The right calf frame of an ankle exoskeleton is hard and has edges; please design what lies between it and the skin. Ten are needed a year.

Heights are from the ankle's centre, x rearward. The frame's inner faces stand 48 mm from the leg's middle up to 35 mm high, 45 mm near 110 mm, and 62 mm from 300 mm up. Its back is at x = 77, with 52 mm corners. The outer upright spans about x = -18 to 24, the inner one about -23 to 21, and the band behind the calf runs from 314 to 361 mm high.

At each ankle a pivot's head, with a 15 mm flange under it, stands 2.5 mm inward of the frame. The ankle bones are 80 mm across. A buckle screw on the outer side, at x = 24 and 330 mm high, must stay within reach of a hex key. The wearer sweats and walks for hours.

Closed-cell foam suits skin and sweat, because it doesn't soak up water. The piece is cut flat by laser and formed warm to the frame, so a new wearer needs no mould.

The pivot heads set the thickness. They stand 2.5 mm inward, and 4 mm of foam leaves them 1.5 mm below its surface. There are still 88 mm between the two sides for ankle bones of 80 mm.

I let the foam run 5.5 mm past the frame's edges along the uprights and band, so that the leg meets foam before it meets a hard edge. At the bottom each side narrows to a round tongue that ends 12 mm below the ankle's centre. A 16 mm hole in it clears the pivot's 15 mm flange. One 7 mm hole on the outer side lets the key through to the buckle screw.

The part in CadQuery (millimetres):

```python
"""Right frame liner."""

import math
import cadquery as cq

INNER, OUTER = 1, -1
ANKLE_HALF = 48  # inner face of the upper leaf: the pivots' heads stand 5.5 clear of ankle bones 80 wide
LEAF_HEAD_D = 25
BUSH_FLANGE_D = 15
UPRIGHT_KNEES = [  # inner face: half width, height, radius
    (ANKLE_HALF, -12, 0), (ANKLE_HALF, 50, 400), (44, 110, 380), (62, 280, 400), (62, 380, 0),
]
CUFF_HALF = UPRIGHT_KNEES[-1][0]
BAND_BACK, BAND_R = 77, 52
BAND_BOTTOM, BAND_TOP, BAND_LEVEL = 314, 361, 62  # the band is level behind BAND_LEVEL, and lies higher on the inner side
UPRIGHT_EDGES = {  # front edge upward, then rear edge downward: x, z, radius
    OUTER: (
        [(-16, 9, 3), (-18, 90, 200), (-16, 170, 200), (-14, 332, 25), (16, 354, 20)],
        [(23, 310, 11), (24, 170, 200), (22, 70, 200), (24, 16, 3)],
    ),
    INNER: (
        [(-18, 9, 5), (-21, 60, 100), (-20, 170, 200), (-23, 342, 25), (6, 365, 30)],
        [(14, 320, 13), (13, 230, 300), (16, 80, 200), (21, 17, 10)],
    ),
}
BACK_BEYOND = 110
LINER_T, LINER_MARGIN, LINER_END = 4, 5.5, -LEAF_HEAD_D / 2
LINER_EYE_D, LINER_KEY_D = BUSH_FLANGE_D + 1, 7  # room for the pivot's head, and for the key to the buckle's screw
STRAP_Y = -75
BUCKLE_X, BUCKLE_Z = 24, 330
BUCKLE_FLOOR = 1.5


def rounded(plane, corners):
    """A closed wire through corners (x, y, radius), each rounded by its own radius."""
    points, outline = [cq.Vector(x, y) for x, y, _ in corners], cq.Workplane(plane)
    for k, (here, (_, _, radius)) in enumerate(zip(points, corners)):
        start = here
        if radius:
            back, on = (points[k - 1] - here).normalized(), (points[(k + 1) % len(points)] - here).normalized()
            half = back.getAngle(on) / 2
            reach, crown = radius / math.tan(half), radius / math.sin(half) - radius
            start = here + back * reach
        outline = outline.lineTo(start.x, start.y) if k else outline.moveTo(start.x, start.y)
        if radius:
            middle, end = here + (back + on).normalized() * crown, here + on * reach
            outline = outline.threePointArc((middle.x, middle.y), (end.x, end.y))
    return outline.close()


def side_trim(edges):
    """The body that trims a frame: each side's outline, carried from the middle outward."""
    outer = rounded("XZ", edges[OUTER]).extrude(100)
    inner = rounded("XZ", edges[INNER]).extrude(-100)
    return outer.union(inner)


def shifted(corners, by):
    """An open run of corners moved to its left, with radii to match."""
    points, out = [cq.Vector(x, y) for x, y, _ in corners], []
    for k, (here, (_, _, radius)) in enumerate(zip(points, corners)):
        before = (here - points[k - 1] if k else points[1] - here).normalized()
        after = (points[k + 1] - here).normalized() if k < len(points) - 1 else before
        way, reach = before + after, by / (1 + before.dot(after))
        turn = math.copysign(1, before.cross(after).z)
        out.append((here.x - way.y * reach, here.y + way.x * reach, radius and max(radius - turn * by, 3)))
    return out


def band_plan(inset):
    half, back, radius = CUFF_HALF - inset, BAND_BACK - inset, BAND_R - inset
    return rounded("XY", [(-100, -half, 0), (back, -half, radius), (back, half, radius), (-100, half, 0)])


def leg_room(inset):
    """The room inside the shank frame, or inside its liner."""
    knees = shifted(UPRIGHT_KNEES, inset)
    room = rounded("YZ", [*knees, *((-y, z, r) for y, z, r in reversed(knees))]).extrude(90, both=True)
    return room.intersect(band_plan(inset).extrude(400, both=True))


def frame_edge(side):
    front, rear = UPRIGHT_EDGES[side]
    return [*front, (BAND_LEVEL, BAND_TOP, 100), (BACK_BEYOND, BAND_TOP, 0), (BACK_BEYOND, BAND_BOTTOM, 0), (BAND_LEVEL, BAND_BOTTOM, 100), *rear]


def liner_edge(side):
    """The liner stands out all round the frame, and ends in a round tongue behind the hinge."""
    edge = shifted(frame_edge(side), LINER_MARGIN)
    return [(-9, LINER_END, 8), (*edge[0][:2], 15), *edge[1:-1], (*edge[-1][:2], 15), (9, LINER_END, 8)]


def make_left_frame_liner():
    eyes = cq.Workplane("XZ").circle(LINER_EYE_D / 2).extrude(100, both=True)
    key = (
        cq.Workplane("XZ", origin=(BUCKLE_X, STRAP_Y + BUCKLE_FLOOR, BUCKLE_Z))
        .circle(LINER_KEY_D / 2)
        .extrude(-20)
    )
    return (
        leg_room(0)
        .cut(leg_room(LINER_T))
        .intersect(side_trim({side: liner_edge(side) for side in (OUTER, INNER)}))
        .cut(eyes)
        .cut(key)
    )


result = make_left_frame_liner().mirror("XZ")
```
